Design the part that locks a drone's folding branch straight, by gloved hand and without tools. Measure along the branch from the hinge pin, outward positive. The fixed half has a cone of 20° half angle that narrows from 32.4 mm diameter at −22 to 30.9 mm at −20, and an O-ring at −17 of 1.5 mm cord in a groove 28.6 mm at its root. Both halves are then 30.9 mm round as far as +13. The moving half carries an M30 × 1.5 male thread from +16 to +26, and beyond it a 27 mm tube along which the part can slide away. The fixed half's ears reach to +11.2 and must be cleared before folding. A motor lifting 50 N at +362 bends the joint, and no play is allowed. Yearly need: 1,200.

The joint must carry 50 N × 0.362 m = 18 N m without play, so the part covers the whole hinge and is drawn tight along its axis. A thread at the outer end pulls a conical mouth onto the fixed half's cone, which centres it and takes up the slack.

I saw it from aluminium bar and turn it, 48 mm long and 34 mm across a hexagon, which gives wet gloves a grip. The corners are turned down to 37.6 mm. The 31 mm bore slides over the 30.9 mm joint, squeezes the O-ring by 20% and also clears the M30 thread, so once unscrewed the sleeve slides off along the tube.

Along the plain bore the wall is 1.5 mm at the flats; it thins to 0.6 mm at the very edge of the conical mouth. Over the pin, even a plain 34/31 mm ring would see only 18,100 / 1,192 = 15 MPa. Anodising protects it from spray.

CAD program (build123d, mm):

```python
"""Lock sleeve. Z runs outward along the branch, and the hinge pin is at z = 58."""

import math
from build123d import *

JOINT_D = 31
CONE = 20
CONE_H = 2
LOCK_THREAD = 30
SLEEVE_START, SLEEVE_END, SLEEVE_AF, SLEEVE_D, SLEEVE_THREAD = 36, 84, 34, 37.6, 73
JOINT_R = (JOINT_D - 0.08) / 2
THREAD_R = LOCK_THREAD / 2
CONE_SLOPE = math.tan(math.radians(CONE))
CONE_END = SLEEVE_START + CONE_H
SLEEVE_OUTSIDE = [(16.8, SLEEVE_START), (SLEEVE_D / 2, SLEEVE_START + 2), (SLEEVE_D / 2, SLEEVE_END - 2.5), (16.3, SLEEVE_END)]
SLEEVE_INSIDE = [(JOINT_R + CONE_H * CONE_SLOPE, SLEEVE_START), (JOINT_D / 2, CONE_END - (JOINT_D / 2 - JOINT_R) / CONE_SLOPE), (JOINT_D / 2, SLEEVE_THREAD),
                 (THREAD_R, SLEEVE_THREAD), (THREAD_R, SLEEVE_END)]


def turned(outside, inside=()):
    """The half section of a turned piece about Z."""
    (_, low), (_, high) = outside[0], outside[-1]
    points = [*outside, *([] if inside and inside[-1][1] == high else [(0, high)])]
    if inside and inside[-1][1] < high:
        points.append((0, inside[-1][1]))
    points += list(reversed(inside)) if inside else [(0, low)]
    with BuildSketch(Plane.XZ) as half:
        Polygon(*points, align=None)
    return half.sketch


with BuildPart() as sleeve:
    revolve(turned(SLEEVE_OUTSIDE, SLEEVE_INSIDE), Axis.Z)
    with BuildSketch(Plane.XY.offset(SLEEVE_START)):
        RegularPolygon(SLEEVE_AF / 2, 6, major_radius=False)
    extrude(amount=SLEEVE_END - SLEEVE_START, mode=Mode.INTERSECT)

result = sleeve.part
```
